Please design the hard block that holds three spring contacts in the female end of a 16 A, 250 V cord. Datum: centre of the shoulder, y toward the cord; the mating face is at y = -20.5.

Pins 2 mm thick and up to 6 wide enter at (x, z) = (±6.5, 4) and (0, -4). Contact centres are (±6, 4) and (0, -4), the right one turned 180°. Each contact has a box 7.35 x 4.1 mm from y = -3.5 to 1. Its leaves run forward to y = -15.5, from 3.6 mm left to 1.6 mm right of centre, and must be free to spread. Its crimp, 2.9 mm across and 2.3 mm right of centre, ends at y = 7.

A cap closes the rear at y = 13 with plugs of 8.10 x 5.30 mm, 0.06 tight. Cores of 2.9 mm leave 3.35 mm right of each contact centre, partly in your wall, through a 2.7 mm hole.

Withdrawal pulls each contact forward with 20 N. Soft plastic is then moulded round the block under pressure; leave it at least 1 mm inside a 28 x 20 mm nose. V-0, pins at 70 °C, 200,000 a year.

The block has to stay stiff at 70 °C and under melt pressure, so it is V-0 PBT with 30% glass, injection moulded and drawn along the axis.

Each pocket is 7.5 x 4.7 mm at its floor and opens at 0.5° a side to 8.04 x 5.24 mm at the rear, which gives the plugs their 0.06 mm of interference. Grooves in the pocket walls complete the holes round the cores.

Rails fill the pocket beside the leaves, apart from the pin's path, and end at y = -3.5. There they catch the contact's box on withdrawal. They also guide the pin's edge and brace the pocket walls.

The slots are 6.5 mm wide for line and neutral, 7.5 mm for earth, and 2.7 mm high. Their rims pass through the soft skin to the face, so pins meet hard plastic first. The outside is 24 x 17.5 mm at the rear, with about 2 mm of wall outside the pockets. Two through passages and one blind hollow let the soft plastic key itself in.

The model, in CadQuery:

```python
"""Contact housing."""

import math
import cadquery as cq

POLE_PITCH, EARTH_OFFSET = 13, 8
NOSE_L = 20.5
SLOTS, SLOT_H = (6.5, 6.5, 7.5), 2.7
POCKET_PITCH = 12  # the outer walls of the contacts' pockets are in line with the slots
POLES, POCKETS = ([(-pitch / 2, EARTH_OFFSET / 2, 1), (pitch / 2, EARTH_OFFSET / 2, -1), (0, -EARTH_OFFSET / 2, 1)]
                  for pitch in (POLE_PITCH, POCKET_PITCH))  # x, z, direction of the crimp along x; earth last
DRAFT = 0.5
SKIN = 1.5  # PVC over the front of the housing
BOX_Y = -3.5
CRIMP_END = 7
MOUTH_RIM = 1
CASE_W, CASE_H, CASE_R, CASE_END = 24, 17.5, 3, 13
FRONT_WALL, POCKET_W, POCKET_H, POCKET_R = 1.2, 7.5, 4.7, 0.4  # at the pocket's floor
RAIL_X, RAIL_W = 3.1, 2.2
HOLLOW, HOLLOW_X, MIDDLE_HOLLOW = (3.8, 5.2, 1), 8.1, (2.6, 5.2, 1)  # the PVC fills these and keys itself
CAP_T = 1.5
GLAND_D, GLAND_X = 2.7, 3.35  # cap and housing close this hole on a core's insulation
POCKET_Y, CAP_END = SKIN + FRONT_WALL - NOSE_L, CASE_END + CAP_T


def across(y):
    """A workplane square to an end's axis at y; it faces the front."""
    return cq.Workplane("XZ", origin=(0, y, 0))


def at_pockets(offset=0):
    """Points across an end: the three pockets, each moved by offset toward its crimp."""
    return [(x + side * offset, z) for x, z, side in POCKETS]


def drafted(length):
    return length * math.tan(math.radians(DRAFT))


def rounded(points, width, height, radius):
    """A sketch with a rounded rectangle at each point."""
    return cq.Sketch().push(points).rect(width, height).reset().vertices().fillet(radius)


def slot_outlines(y, rim=0):
    """Across an end at y: a rectangle at each pole."""
    outlines = across(y)
    for (x, z, _), w in zip(POLES, SLOTS):
        outlines = outlines.moveTo(x, z).rect(w + 2 * rim, SLOT_H + 2 * rim)
    return outlines


# Two passages for the PVC, beside the earth pole
hollows = (
    across(CASE_END)
    .placeSketch(rounded([(-HOLLOW_X, -EARTH_OFFSET / 2), (HOLLOW_X, -EARTH_OFFSET / 2)], *HOLLOW))
    .extrude(CASE_END + NOSE_L, taper=DRAFT)
)

# The middle hollow narrows toward the rear; on this plane z comes before x
hollow_w, hollow_h, hollow_r = MIDDLE_HOLLOW
middle_hollow = (
    cq.Workplane("ZX", origin=(0, SKIN - NOSE_L, 0))
    .placeSketch(rounded([(EARTH_OFFSET / 2, 0)], hollow_h, hollow_w, hollow_r))
    .extrude(BOX_Y - FRONT_WALL + NOSE_L - SKIN, taper=DRAFT)
)

# The block: drafted and cored, with three slotted mouths that reach the face
case = (
    across(CASE_END)
    .placeSketch(rounded([(0, 0)], CASE_W, CASE_H, CASE_R))
    .extrude(CASE_END + NOSE_L - SKIN, taper=DRAFT)
    .cut(hollows)
    .cut(middle_hollow)
    .union(slot_outlines(SKIN - NOSE_L, MOUTH_RIM).extrude(SKIN))
    .cut(slot_outlines(POCKET_Y).extrude(POCKET_Y + NOSE_L))
)

# The cores' way out of the pockets, partly in the cap and partly in the housing's wall
glands = across(CAP_END).pushPoints(at_pockets(GLAND_X)).circle(GLAND_D / 2).extrude(CAP_END - CRIMP_END)

# Open to the rear, each with a groove for its core
grown = drafted(CASE_END - POCKET_Y)
pockets = (
    across(CASE_END)
    .placeSketch(rounded(at_pockets(), POCKET_W + 2 * grown, POCKET_H + 2 * grown, POCKET_R + grown))
    .extrude(CASE_END - POCKET_Y, taper=DRAFT)
    .union(glands)
)

# rails beside the leaves: they guide the pins, brace the walls and hold the contacts back
rail_l = BOX_Y - POCKET_Y
rail_draft = drafted(rail_l)
rails = (
    cq.Workplane("ZX", origin=(0, POCKET_Y, 0))
    .pushPoints([(z, x) for x, z in at_pockets(RAIL_X)])
    .rect(POCKET_H + FRONT_WALL + 2 * rail_draft, RAIL_W + 2 * rail_draft)
    .extrude(rail_l, taper=DRAFT)
    .cut(slot_outlines(BOX_Y, rail_draft).extrude(rail_l, taper=DRAFT))
)

result = case.cut(pockets).union(rails)
```
